Inside each shin of a toy robot a link ties the thigh to the foot and keeps the sole level as the leg swings. It hangs on two plastic pins, one on each neighbour, 54.2 mm apart, and lies in a gap 4.4 mm wide at both, across which the pins taper from 4.64 to 4.55 mm. The pins turn in it by less than 15 degrees each way, once or twice a second, without oil. The robot's weight keeps the link in tension. A child pushing 60 N up under the toe pulls it with 171 N. Any slack shows as a tilted sole, so the pins must sit at their true distance when the link is pulled tight. Two per robot makes 300,000 a year.

Dry plastic pins call for a slippery partner, so the link is moulded in acetal. It's a straight bar 4 mm thick, with 0.4 mm of play in the gap, and 7 mm wide, with an 8 mm eye at each end.

The bores are 4.8 mm, which gives the pins a free running fit. Under load each pin moves about 0.09 mm to the outer side of its bore, where its thicker end bears. I set each bore 0.07 mm inward, which takes up most of that, and the pins come to 54.2 mm apart when the link is tight, 0.04 mm over their true distance.

The eye is the weakest place. Walls of 1.6 mm on both sides of the bore, less the lead-ins, leave 12.1 mm², so 171 N makes 14 MPa, far below what acetal yields at. Chamfers of 0.6 mm on both faces guide the pins in, and the link fits either way round. One mould serves both legs.

CAD program (OpenSCAD, mm):

```openscad
// Shin link.

$fn = 96;
eps = 0.2;

PLAY = 0.2;  // on the diameter of every moulded pivot
EYE_LEAD_IN = 0.6;
SPIGOT = 4.6;
LEG_LINK_THICK = 4;
EYE_WALL = 1.6;
TAKE_UP = 0.07;  // each eye of a leg link is set in by so much, as the robot's weight pulls out its play
SHIN_LINK_WIDE = 7;
// shin link, thigh to foot: 9 from the knee and 26 from the ankle; all four wheels stay on the floor
CROSS_TOP = [-7, 103.5];
CROSS_FOOT = [29, 63];


// The lead-in of a hole that runs up from its mouth at z = 0.
module funnel(d, lead) {
    translate([0, 0, -eps])
        cylinder(h = lead + 2 * eps, r1 = d / 2 + lead + eps, r2 = d / 2 - eps);
}


// A moulded link with an eye at each end; it parts on its middle plane.
module flat_link(top, foot, wide, bore) {
    way = foot - top;
    long = norm(way);

    translate(top)
        rotate(atan2(way.y, way.x))
            difference() {
                linear_extrude(LEG_LINK_THICK, center = true) {
                    translate([0, -wide / 2])
                        square([long, wide]);
                    for (x = [0, long])
                        translate([x, 0])
                            circle(bore / 2 + EYE_WALL);
                }
                for (x = [TAKE_UP, long - TAKE_UP])
                    translate([x, 0, 0]) {
                        cylinder(h = LEG_LINK_THICK + 2 * eps, d = bore, center = true);
                        for (side = [0, 1])
                            mirror([0, 0, side])
                                translate([0, 0, -LEG_LINK_THICK / 2])
                                    funnel(bore, EYE_LEAD_IN);
                    }
            }
}


flat_link(CROSS_TOP, CROSS_FOOT, SHIN_LINK_WIDE, SPIGOT + PLAY);
```
